This is the front half of the body shell of a toy parrot robot, 60 mm wide, 36 deep and 66 high in all; x runs from the middle, y back from the front face, z up from the bottom. A battery of 36.2 × 20.2 × 56 mm tilts in from the front, drops two lugs, 4 × 1.4 mm, into the floor at x = ±7.5, and is locked from above by two 3.7 mm pins at x = ±6, y = 23.7, through a lip at its top, 21.6 mm wide, that reaches back to y = 26.9 at z = 63.1 to 65.8. Spring contacts in a 9 × 8 mm block reach it at z = 53 from a board at y = 27, where the rear half closes. The board's 3.7 mm high sockets look right at z = 48.7, 39.6, 30.5 and 22.1, left at 50.7, 40.6 and 30.5, and a 5 mm jack looks down at x = 0. Pins on a 6 mm grid enter both sides, their lips catching 5.1 mm in; slotted blocks for other animals must be able to hang beneath at x = 0 and ±24, y = 12. Children handle 30,000 a year.

Battery and board come from opposite sides, so I let the mould open front to back: the cavity forms the battery's bay and the core forms the inside. ABS with 1.5 mm outer walls stands the handling. The bay leaves the battery nearly 0.3 mm a side where it is tightest, and slots in its floor catch the lugs, their front edges holding the battery's foot against the push of the contacts.

Slides form the fourteen pin holes in each side. The pins' lips need hollows 5.1 mm in, which a side slide cannot undercut. Slits from the front face open them instead, and the cavity forms those. The three slide plates beneath are drafted both ways from their middle, so the bottom needs no slide. The top does need one, for the two upright lock holes and the sinks.

Notches for sockets and jack are open at the seam, so the board drops in with everything soldered on. Four screws at x = ±12 draw the rear half on.

CAD program (build123d, mm):

```python
"""Control box front."""

import math
from functools import cache
from build123d import *

P = 6  # hole pitch
GAP = 0.1  # every face stands this far inside its line of the grid
HOLE, CBORE, CBORE_DEPTH = 3.8, 4.6, 0.9
LAND = P - CBORE_DEPTH  # where a pin's lip catches, from the mouth of the hole
THIN = P / 2  # depth of the step for the battery's lip, of the lock holes and of the small sinks in the sides
EDGE_R = 0.5
DRAFT, SLIDE_DRAFT = 1, 0.6
PLATE = 12
PLATE_T = 1.8
PILLAR = 6
PILLAR_H = 2.5
DETENT = 0.27
DETENT_ROOT = 0.7
DETENT_CREST = 0.3
SPRING_Y = (4.4, 5.4)
PORT_PITCH = 2
PORT_H = 3.7
BOX_W = 60
BOX_H = 66
BOX_SEAM = 27
BOX_WALL = 1.5
BOX_R = 1.2
BAY_HALF, BAY_DEEP, BAY_FLOOR = 18.3, 20.4, 9.7
SCOOP, SCOOP_LENGTH = 2.2, 20  # for a finger, in the edges of bay and battery
TOP_SINK = (23, 8.5, 2.6, 11, 0.5)  # x, y, wide, long, deep
TOP_WINDOW = (23.5, 7.4, 1.6, 8.8, 1)  # opens each sink's floor into the slit beneath it, so that no skin is left between them
BOX_GROUPS = [(63, 57), (39, 33), (15, 9, 3)]  # heights of the pin holes in each side
BOX_COLUMNS = (3, 9)
BOX_PLATES = (-4 * P, 0, 4 * P)
BOX_UPPER = 57
BOX_UNDER = 12
STEP_HALF, STEP_Z, LOCK_Y = 11, BOX_H - THIN, 23.7
BOX_SCREWS = [(x, z) for x in (-12, 12) for z in (5.5, BOX_UPPER)]
BOX_BOSS = 5
BOX_SCREW = 2.2
BOX_MOUTH = 28.6
PORTS = {"right wing": (1, 48.7, 3), "head": (1, 39.6, 3), "right hip": (1, 30.5, 3), "switch": (1, 22.1, 2),  # side, height, poles
         "left wing": (-1, 50.7, 3), "left hip": (-1, 30.5, 3), "sensor": (-1, 40.6, 4)}  # left side
CONTACTS_Z = 53
CONTACT_BLOCK = (9, 8)
JACK, JACK_X = (5, 5, 11.5), 0  # DC jack 3.5 x 1.3, beneath the box and between the legs, 70 clear of the floor
BATTERY_D = 20.2
LUGS_X, LUG = (-7.5, 7.5), (4, 1.4, 1.5)  # wide, thick, long; they drop into the bay's floor
X, Y, Z = Vector(1, 0, 0), Vector(0, 1, 0), Vector(0, 0, 1)
UP = (Align.CENTER, Align.CENTER, Align.MIN)
DOWN = (Align.CENTER, Align.CENTER, Align.MAX)
CUT = Mode.SUBTRACT


def frame(origin=(0, 0, 0), x=None, z=Z):
    """A place, by its origin and the directions of its x and z axes."""
    return Plane(origin, x_dir=x or (Y if abs(z.X) > 0.5 else X), z_dir=z).location


def lean(depth, angle=SLIDE_DRAFT):
    return depth * math.tan(math.radians(angle))


def brick(x, y, z):
    """A block between the two values of each coordinate."""
    (x0, x1), (y0, y1), (z0, z1) = sorted(x), sorted(y), sorted(z)
    return Solid.make_box(x1 - x0, y1 - y0, z1 - z0, Plane((x0, y0, z0)))


def drafted(place, wide, high, deep, radius=0.0, draft=DRAFT):
    """A block that stands on the place and narrows along its z."""
    with BuildPart() as block:
        with BuildSketch(Plane(place)):
            RectangleRounded(wide, high, radius) if radius else Rectangle(wide, high)
        extrude(amount=deep, taper=draft)
    return block.part


def peg(place, diameter, length, draft=0.0):
    """A round boss or hole that stands on the place and narrows along its z."""
    if draft:
        return Solid.make_cone(diameter / 2, diameter / 2 - lean(length, draft), length, Plane(place))
    return Solid.make_cylinder(diameter / 2, length, Plane(place))


@cache
def pin_hole(length=P, far_bore=True, bore=HOLE):
    """Runs down from its mouth at z = 0. The counterbores take a pin's collar and lip; with only one, the hole is drafted."""
    with BuildPart() as hole:
        if far_bore:
            Cylinder(bore / 2, length, align=DOWN)
            Cylinder(CBORE / 2, CBORE_DEPTH, align=DOWN)
            with Locations((0, 0, -length)):
                Cylinder(CBORE / 2, CBORE_DEPTH, align=UP)
        else:
            add(peg(frame(z=-Z), bore + 2 * lean(min(length, LAND)), length, SLIDE_DRAFT))
            add(peg(frame(z=-Z), CBORE, CBORE_DEPTH, DRAFT))
    return hole.part


@cache
def slide_plate(foot=GAP, detents=4):
    """The male half of the slide joint, standing on z = 0."""
    with BuildPart() as male:
        with BuildSketch(Plane.XY.offset(-foot)):
            Rectangle(PILLAR, PILLAR)
            with PolarLocations(PILLAR / 2, detents):
                Polygon((0, -DETENT_ROOT), (DETENT, -DETENT_CREST), (DETENT, DETENT_CREST), (0, DETENT_ROOT), align=None)
        extrude(amount=PILLAR_H + foot)
        with BuildSketch(Plane.XY.offset(PILLAR_H)):
            RectangleRounded(PLATE, PLATE, 1)
        extrude(amount=PLATE_T)
    return male.part


@cache
def parted_slide_plate(foot):
    """For a mould that opens along its y: the plate is drafted both ways from its middle, but for the two edges on which it seats."""
    middle = (0, 0, PILLAR_H + PLATE_T / 2)
    taper = [drafted(frame(middle, X, way), PLATE, PLATE_T, PLATE / 2, draft=SLIDE_DRAFT) for way in (-Y, Y)]
    pillar = brick((-PILLAR / 2 - DETENT, PILLAR / 2 + DETENT), (-PILLAR / 2 - DETENT, PILLAR / 2 + DETENT), (-foot, PILLAR_H))
    edges = [brick((s * SPRING_Y[1], s * PLATE), (-PLATE, PLATE), (0, P)) for s in (-1, 1)]
    with BuildPart() as male:
        add([*taper, *edges, pillar, brick((-PILLAR / 2, PILLAR / 2), (-PILLAR / 2, PILLAR / 2), (0, middle[2]))])
        add(slide_plate(foot), mode=Mode.INTERSECT)
    return male.part


def port_width(poles):
    return (poles - 1) * PORT_PITCH + 3.6


BOX_SIDE_HOLES = {s: [frame((s * BOX_W / 2, y, z), Y, s * X) for group in BOX_GROUPS for z in group for y in BOX_COLUMNS] for s in (-1, 1)}
LOCK_HOLES = [frame((s * P, LOCK_Y, STEP_Z)) for s in (-1, 1)]
BAY_BACK = BAY_DEEP + 1.4


def facing_front(y, z, x=0):
    return frame((x, y, z), X, -Y)


def facing_back(y, z, x=0):
    return frame((x, y, z), X, Y)


def bay():
    """The battery's bay, open to the front and the top."""
    return drafted(facing_back(-1, BAY_FLOOR + BOX_H / 2 - lean(BAY_DEEP)), 2 * (BAY_HALF + lean(BAY_DEEP + 1)), BOX_H, BAY_DEEP + 1, 1.5, SLIDE_DRAFT)


def box_slits():
    """They open the front to the pockets in which the side pins' lips catch."""
    return [drafted(facing_back(-1, (g[0] + g[-1]) / 2, s * (BOX_W / 2 - LAND - 1 + lean(7))), 2 + lean(14), g[0] - g[-1] + 4.5, 12.6, draft=SLIDE_DRAFT)
            for s in (-1, 1) for g in BOX_GROUPS]


def top_sinks():
    return [drafted(frame((s * x, y, BOX_H), X, -Z), wide, long, deep) for x, y, wide, long, deep in (TOP_SINK, TOP_WINDOW) for s in (-1, 1)]


def bay_marks():
    """The recess and window for the contacts."""
    w, h = CONTACT_BLOCK
    return [drafted(facing_back(BAY_DEEP - 0.1, CONTACTS_Z - 1), 22, 15, 0.5, 3),
            brick((-w / 2 - 0.2, w / 2 + 0.2), (BAY_DEEP - 1, BAY_BACK), (CONTACTS_Z - h / 2 - 0.2, CONTACTS_Z + h / 2 + 0.2))]


def lug_slots():
    """Through the corner of the bay's floor and back. Their front edges hold the battery's foot against the spring pins."""
    return [brick((x - LUG[0] / 2 - 0.2, x + LUG[0] / 2 + 0.2), (BATTERY_D - LUG[1] - 0.2, BAY_BACK), (BAY_FLOOR - 2, BAY_FLOOR + 1.2)) for x in LUGS_X]


def port_notches():
    notches = [brick((s * (BOX_MOUTH - 1), s * BOX_W), (BOX_SEAM - PORT_H - 0.2, BOX_SEAM), (z - port_width(n) / 2 - GAP, z + port_width(n) / 2 + GAP)) for s, z, n in PORTS.values()]
    return notches + [brick((JACK_X - JACK[0] / 2 - GAP, JACK_X + JACK[0] / 2 + GAP), (BOX_SEAM - JACK[1] - GAP, BOX_SEAM), (-1, BOX_WALL + 1))]


def box_room():
    """The inside of the front shell: what its walls, the bay and the blocks of pin holes leave."""
    deep = BOX_SEAM - BOX_WALL
    with BuildPart() as room:
        add(drafted(facing_front(BOX_SEAM, BOX_H / 2), BOX_W - 2 * BOX_WALL, BOX_H - 2 * BOX_WALL, deep, 0.8, SLIDE_DRAFT))
        add(drafted(facing_back(0, BAY_FLOOR - 1.6 + BOX_H / 2), 2 * (BAY_HALF + 1.6), BOX_H, BAY_BACK, 2.5, SLIDE_DRAFT), mode=CUT)
        add(drafted(facing_back(BAY_DEEP, BOX_H), 2 * (STEP_HALF + BOX_WALL), 2 * (LAND + lean(LOCK_Y - BAY_DEEP)), BOX_SEAM - BAY_DEEP, draft=SLIDE_DRAFT), mode=CUT)
        for s in (-1, 1):
            for g in BOX_GROUPS:
                add(drafted(facing_back(0, (g[0] + g[-1]) / 2, s * BOX_W / 2), 2 * (LAND + 3.2), g[0] - g[-1] + P + 1, 12.8, draft=SLIDE_DRAFT), mode=CUT)
        for x, z in BOX_SCREWS:
            foot = BAY_BACK - 1 if z > BAY_FLOOR else 0
            add(peg(facing_back(foot, z, x), BOX_BOSS + 2 * lean(BOX_SEAM - foot), BOX_SEAM - foot, SLIDE_DRAFT), mode=CUT)
            if not foot:  # webs tie each lower boss to the walls above and beneath
                add(drafted(facing_back(0, z, x), 2.4, BAY_FLOOR + 4, BAY_BACK, draft=SLIDE_DRAFT), mode=CUT)
                add(drafted(facing_back(0, 0, x), 3.6, 2 * z, BOX_SEAM, draft=SLIDE_DRAFT), mode=CUT)
    return room.part


half = BOX_W / 2 - GAP
with BuildPart() as shell:
    with BuildSketch(Plane.YZ):  # the bottom is drafted both ways from its slide plates
        Polygon((0, GAP + lean(BOX_UNDER)), (BOX_UNDER, GAP), (BOX_SEAM, GAP + lean(BOX_SEAM - BOX_UNDER)), (BOX_SEAM, BOX_H - GAP), (0, BOX_H - GAP), align=None)
    extrude(amount=half, both=True)
    fillet([e for e in shell.edges() if abs(e.center().X) > half - 0.01 and abs(e.tangent_at(0).Y) > 0.9], BOX_R)
    fillet(shell.edges().group_by(Axis.Y)[0], EDGE_R)
    add([bay(), box_room(), brick((-STEP_HALF, STEP_HALF), (BAY_DEEP - 1, BOX_SEAM), (STEP_Z, BOX_H))], mode=CUT)
    add(box_slits() + bay_marks() + lug_slots() + port_notches() + top_sinks(), mode=CUT)
    for s in (-1, 1):  # finger scoops beside the bay
        with BuildSketch(Plane.XY.offset(BAY_FLOOR + 18)):
            Polygon((s * (BAY_HALF - 1), -1), (s * (BAY_HALF + SCOOP), -1), (s * (BAY_HALF - 1), SCOOP), align=None)
        extrude(amount=SCOOP_LENGTH, dir=Z, mode=CUT)
    with BuildSketch(Plane.YZ):  # and in its floor
        Polygon((-1, BAY_FLOOR + 1), (-1, BAY_FLOOR - SCOOP), (SCOOP, BAY_FLOOR + 1), align=None)
    extrude(amount=SCOOP_LENGTH / 2, both=True, mode=CUT)
    with Locations(*BOX_SIDE_HOLES[-1], *BOX_SIDE_HOLES[1]):
        add(pin_hole(LAND + 0.3, False), mode=CUT)
    for s in (-1, 1):  # a small sink between the upper four holes of each group
        with BuildSketch(Plane.YZ.offset(s * BOX_W / 2)):
            with Locations(*[(P, g[0] - P / 2) for g in BOX_GROUPS]):
                Rectangle(1.6, 1.6, rotation=45)
        extrude(amount=-s * THIN, mode=CUT)
    for place in LOCK_HOLES:
        add(peg(place * frame(z=-Z), HOLE, THIN), mode=CUT)
    for x, z in BOX_SCREWS:
        add(peg(facing_front(BOX_SEAM, z, x), 0.83 * BOX_SCREW, 5.7, SLIDE_DRAFT), mode=CUT)
    for x in BOX_PLATES:
        add(frame((x, BOX_UNDER, 0), X, -Z) * parted_slide_plate(0.4))

result = shell.part
```
